An adapter joins a demolition crusher to an excavator's coupler. This part links its front frame to the plates that hold the coupler's pins. Heights and widths are from the tool's axis.

- Front side: a box frame with 8 mm walls, 290 mm wide and 390 mm high outside, centred on the axis.
- Rear side: two outer plates, 15 mm thick, with inner faces at ±152 mm, from 205 mm below to 254 mm above. Two inner plates, 12 mm thick, with inner faces at ±90 mm, reach 195 mm up and down.
- All of them are welded to it.
- The two pins lie 115 mm above and below the axis. With the tool held level, one pushes and the other pulls with 17 kN, half on each side.
- It must keep rubble and slurry out of the frame, which is open to a motor in front.
- 150 are needed each year.

The inner plates stand 45 mm inside the frame's walls, centre to centre, so this part works in bending there. If one inner plate takes its side's whole 8.5 kN, the moment is 0.38 kN m. Over 100 mm of plate, 15 mm of thickness gives 102 MPa; 10 mm would give 230 MPa, with little left for knocks.

I cut it from S355 by laser as a plain rectangle, 370 × 463 mm. It has no opening, since it has to close the frame. The width leaves 18 mm outside the outer plates for their outside welds. The upper edge stands 4 mm above those plates and the lower edge is level with them. The corners are rounded by 3 mm.

The part in CadQuery (millimetres):

```python
"""Adapter deck."""

import cadquery as cq

MOUNT_HALF = 185
DECK_T = 15
DECK_TOP = 258
DECK_LOW = -205

result = (
    cq.Workplane("XY", origin=(0, (DECK_LOW + DECK_TOP) / 2, 0))
    .rect(2 * MOUNT_HALF, DECK_TOP - DECK_LOW)
    .extrude(DECK_T)
    .edges("|Z")
    .fillet(3)
)
```
